Four sliding hooks clamp a plug-in unit to the flanges of an indoor busway. At 500 units that makes 2000 a year.

Take x outward from the housing's edge, and z from the flange's rear face, away from the unit.
- The busway flange is 16 mm wide, inward from x 0. The hook goes behind it, and must slide back clear of it with its bolt still in place.
- An M10 bolt at x 24 draws the hook toward the unit. It screws into a boss that ends 4.5 mm short of z 0.
- A steel ledge 4 mm thick, centred on x 54 and ending at z 0, takes the heel.
- A notch 42 mm wide guides the hook.
- An M6 cup-point screw, 7 mm inside the housing's edge, must press through the flange's paint, since this joint also carries earth fault current.

The bolt is tightened to 12 Nm: 12 / (0.2 x 0.010) = 6 kN.

The hook is a lever: the bolt pulls in the middle, the heel rests on the ledge, and the toe screw bites into the flange. The arms are 30 and 31 mm, so 6 x 30 / 61 = 3 kN reaches the flange. That only works while the hook stays off the boss, so its face is flat and keeps the 4.5 mm gap.

It is a laser-cut plate, 74 x 40 x 10 mm, zinc plated. At the bolt, the 11 mm slot leaves 29 mm of width. The moment there is 2.95 kN x 31 mm = 91 Nm, the section modulus 29 x 10² / 6 = 483 mm³, and the stress 190 MPa if both sides of the slot share the load evenly. They don't, as the screw sits 11 mm off the centre line. Its twist of 2.95 x 11 = 32 Nm, across sides 25.5 mm apart, puts 1.27 kN more on the nearer one. At the bolt, 7.25 mm from the slot's middle, that adds 9 Nm to this side's 46 Nm: 55 Nm on 242 mm³, or about 230 MPa.

S355 carries that, but leaves little for an overtightened bolt: the hook yields at 12 x 355 / 230 = 18.5 Nm. The 45 Nm or so that is usual for an M10 bolt of class 8.8 would bend it, so the bolt needs a torque wrench set to 12 Nm.

The toe reaches 14 mm behind the 16 mm flange. The slot allows 14.5 mm of travel, so the toe withdraws just past the housing's edge. The 40 mm width has 1 mm of play a side in the notch. The screw's thread is tapped through the full 10 mm, as the whole toe force passes through it.

CAD program (build123d, mm):

```python
"""Duct hook. Here z points toward the unit, opposite to the brief's, so the hook lies from z -10 to 0. Slides in behind the duct's flange. It stands clear of its boss, so that the bolt, at 12 Nm, draws the unit home and presses the toe on with 3 kN.
A cup point screw in the toe then cuts through the duct's paint."""

from build123d import *

SEAT_PLAY = 0.5
HOOK_W = 40
HOOK_T = 10
HOOK_TOE = 14
HOOK_BOLT = 24
HOOK_HEEL = 54
HOOK_BOND = (-7, 11)
CUT = Mode.SUBTRACT


def outline(*corners, mode=Mode.ADD):
    """A closed outline; a third number rounds that corner."""
    with BuildSketch() as shape:
        Polygon(*[corner[:2] for corner in corners], align=None)
        for x, y, *radius in corners:
            if radius:
                fillet(shape.vertices().sort_by_distance((x, y, 0))[0], radius[0])
    add(shape.sketch, mode=mode)


def holes(d, points):
    with Locations(*points):
        Circle(d / 2, mode=CUT)


def slot(a, b, width, mode=CUT):
    SlotCenterPoint(((a[0] + b[0]) / 2, (a[1] + b[1]) / 2), b, width, mode=mode)


with BuildPart() as hook:
    with BuildSketch():
        outline(*[(x, k * HOOK_W / 2, 3) for x, k in ((-HOOK_TOE, -1), (HOOK_HEEL + 6, -1), (HOOK_HEEL + 6, 1), (-HOOK_TOE, 1))])
        slot((HOOK_BOLT - HOOK_TOE - SEAT_PLAY, 0), (HOOK_BOLT, 0), 11)
        holes(6, [HOOK_BOND])
    extrude(amount=-HOOK_T)

result = hook.part
```
